This is the lowest panel round the cabinet of a mobile medical robot. Mains parts sit behind it, feet and mops hit it, and it is wiped with disinfectant. One per machine, 100 a year.

It stands on a steel base plate; take the plate's top as z = 0, the column axis as the origin, and y rearward. The plate is 205 mm to either side, with a half-round front centred at y = -68 and a straight rear edge at y = 462, where a flat panel closes the cabinet. The next panel up starts at z = 63.6, follows the same plan and is 202 mm to either side. Leave a visible seam below it.

Inside, four frame posts have their outer faces at x = ±177. The panel will be held to them at z = 47.6, and must slide on from the front.

A panel with one constant height and one curve needs no mould at 100 a year. I cut a strip of 3 mm ABS, heat it and bend it round a half-round former, then rout the edges. The grade is V0 because mains parts lie behind it.

The strip is 61.6 mm high, which leaves a 2 mm seam to the panel above. Its developed length is two straights of 529.5 mm and a half circle of 628 mm, about 1,690 mm.

The outside is 201.3 mm from the centre line. That sets it 0.7 mm back from the panel above and 3.7 mm inside the base plate's edge, so the steel takes the knocks. The inner face is then 21.3 mm from the posts, which leaves room for the fixings. The rear is open over the full width, so the piece passes both pairs of posts as it slides on. Its two rear ends stop at y = 461.5, 0.5 mm short of the closing panel. Ends at y = 462 would touch that panel with no play, and a strip that comes out long would push it out.

CAD program (build123d, mm):

```python
"""Skirt. Here z counts from the ground: the base plate's top, z = 0 in the brief, lies at FLOOR_Z = 112.4."""

from functools import cache
from build123d import *

CASTOR_H = 87
PLATE_T = BALLAST_T = 12.7
BASE_Z = CASTOR_H + PLATE_T
FLOOR_Z = BASE_Z + PLATE_T
BASE_NOSE_Y = -68
REAR_Y = 462
SHELL_T, REAR_GAP = 3, 0.5  # the gap keeps the rear ends off the closing panel
SKIRT_TOP, SKIRT_HALF = 174, 201.3
HERE = Location()


def rect(u0, u1, v0, v1, r=0):
    with BuildSketch() as sketch:
        with Locations(((u0 + u1) / 2, (v0 + v1) / 2)):
            RectangleRounded(abs(u1 - u0), abs(v1 - v0), r) if r else Rectangle(abs(u1 - u0), abs(v1 - v0))
    return sketch.sketch


def disc(d, *at, bore=0):
    with BuildSketch() as sketch:
        with Locations(*(at or [(0, 0)])):
            Circle(d / 2)
            if bore:
                Circle(bore / 2, mode=Mode.SUBTRACT)
    return sketch.sketch


def pad(shape, axis, a, b, mode=Mode.ADD, on=HERE):
    """Extrudes a sketch of the other two coordinates from a to b along an axis."""
    low, high = min(a, b), max(a, b)
    plane = {"x": Plane.YZ.offset(low), "y": Plane.XZ.offset(-high), "z": Plane.XY.offset(low)}[axis]
    plane = Plane(on * plane.location)
    extrude([plane * face for face in shape.faces()], high - low, dir=plane.z_dir, mode=mode)


def pocket(shape, axis, a, b, on=HERE):
    pad(shape, axis, a, b, Mode.SUBTRACT, on)


def nosed(half, nose_y, rear_y):
    """A plan with a round nose toward -y and a square rear."""
    return disc(2 * half, (0, nose_y)) + rect(-half, half, nose_y, rear_y)


@cache
def make_skirt():
    with BuildPart() as skirt:
        pad(nosed(SKIRT_HALF, BASE_NOSE_Y, REAR_Y - REAR_GAP), "z", FLOOR_Z, SKIRT_TOP)
        pocket(nosed(SKIRT_HALF - SHELL_T, BASE_NOSE_Y, REAR_Y), "z", FLOOR_Z, SKIRT_TOP)
    return skirt.part


result = make_skirt()
```
